Coils of different phases lie side by side in the slots of a 230 V servo motor. Each wound tooth needs insulation on both sides, against its iron and against the next coil. 240,000 pieces a year.

Datum: motor axis, x along the tooth's centre line.
- Tooth flank 6 from the centre line, from x = 37.5 to the yoke at x = 52; corners R0.75.
- The tip's flank leaves the tooth at 40° to x and is 2.8 long.
- The next tooth's half of the slot begins at a plane through the axis, 15° from x.
- The stack is 56 long. End insulators lie flush in the iron's outline over its last 2.8.
- The coil turns round the stack's ends and stands up to 8.5 beyond them.
- The tooth is wound after the liner is in place.
- Coil heat must pass into the iron; up to 120 °C.

Film insulates in little thickness, which leaves room for copper and lets heat through. The liner is 0.25 mm polyester film faced with aramid paper, cut on a steel-rule die and folded hot over a form.

It starts with a 2.4 mm lip on the tooth's tip, runs up the flank and along the yoke, and then turns back over the coil as a flap. The flap stands open during winding and is closed afterwards. It lies 0.03 mm short of the slot's middle plane. The next tooth brings its own flap, so two films part the phases.

On the iron the liner is exactly as long as the stack and laps over the flush insulators, so no iron lies bare beside the coil at the ends. The flap is longer: it stands out 5 mm at both ends, to part the coils where they turn. That longer stretch begins clear of the fold, so the bend itself stays a plain straight one.

The model, in build123d:

```python
"""Slot liner."""

from math import cos, radians, sin, tan
from build123d import *

SLOTS = 12
SHEET_T = 0.5
SHEETS = 112
STACK_L = SHEETS * SHEET_T
TOOTH_W = 12
NECK_R = 37.5
TIP_ANGLE = 40
YOKE_R = 52
SLOT_R = 0.75
LINER_T, LINER_LIP = 0.25, 2.4
FLAP_GAP, FLAP_TIP_R, FLAP_OVER = 0.03, 37, 5  # each liner closes over its coil, so that two films lie between the phases


def slope(length, degrees):
    return length * tan(radians(degrees))


def polar(r, degrees, side=0):
    """A point r out along a ray, and `side` to the left of it."""
    a = radians(degrees)
    return r * cos(a) - side * sin(a), r * sin(a) + side * cos(a)


def outline(*corners):
    """A face from corners (x, y), or (x, y, radius) where they are rounded."""
    face = Face(Wire.make_polygon([c[:2] for c in corners]))
    for x, y, radius in (c for c in corners if len(c) == 3):
        face = face.fillet_2d(radius, [face.vertices().sort_by_distance((x, y, 0))[0]])
    return face if face.normal_at().Z > 0 else -face


def slot_side(recess, tip_y, yoke_y):
    """Corners of one side of a slot, `recess` into the iron: from tip_y on the tooth's tip, up the tooth, to yoke_y on the yoke."""
    neck, y, yoke = NECK_R - slope(recess, TIP_ANGLE / 2), TOOTH_W / 2 - recess, YOKE_R + recess
    return [(neck - slope(tip_y - y, 90 - TIP_ANGLE), tip_y), (neck, y, SLOT_R + recess), (yoke, y, SLOT_R + recess), (yoke, yoke_y)]


def flap_corner(inset):
    """Where a face of the liner, `inset` from its outside, turns from the yoke along the slot's middle."""
    x, half = YOKE_R - inset, 180 / SLOTS
    return x, slope(x, half) - (FLAP_GAP + inset) / cos(radians(half))


def liner_side(inset):
    """Corners of that face: from the tooth's tip, up the tooth, along the yoke, and back over the coil."""
    tip_y = TOOTH_W / 2 + polar(LINER_LIP, TIP_ANGLE)[1] + polar(inset, TIP_ANGLE)[0]
    *tooth, corner = slot_side(-inset, tip_y, flap_corner(inset)[1])
    return [*tooth, (*corner, SLOT_R - inset), polar(FLAP_TIP_R, 180 / SLOTS, -FLAP_GAP - inset)]


def flap_length():
    """The flap's long part, which also parts the coils' ends; it begins clear of the bend."""
    return (Vector(flap_corner(0)) - Vector(liner_side(0)[-1])).length - 3 * SLOT_R


# Drawn closed; the flap stands open while the tooth is wound
with BuildPart() as liner:
    extrude(outline(*liner_side(0), *reversed(liner_side(LINER_T))), STACK_L)
    with BuildSketch(Plane.XY.offset(-FLAP_OVER).rotated((0, 0, 180 / SLOTS))), Locations((FLAP_TIP_R, -FLAP_GAP)):
        Rectangle(flap_length(), LINER_T, align=(Align.MIN, Align.MAX))
    extrude(amount=STACK_L + 2 * FLAP_OVER)

result = liner.part
```
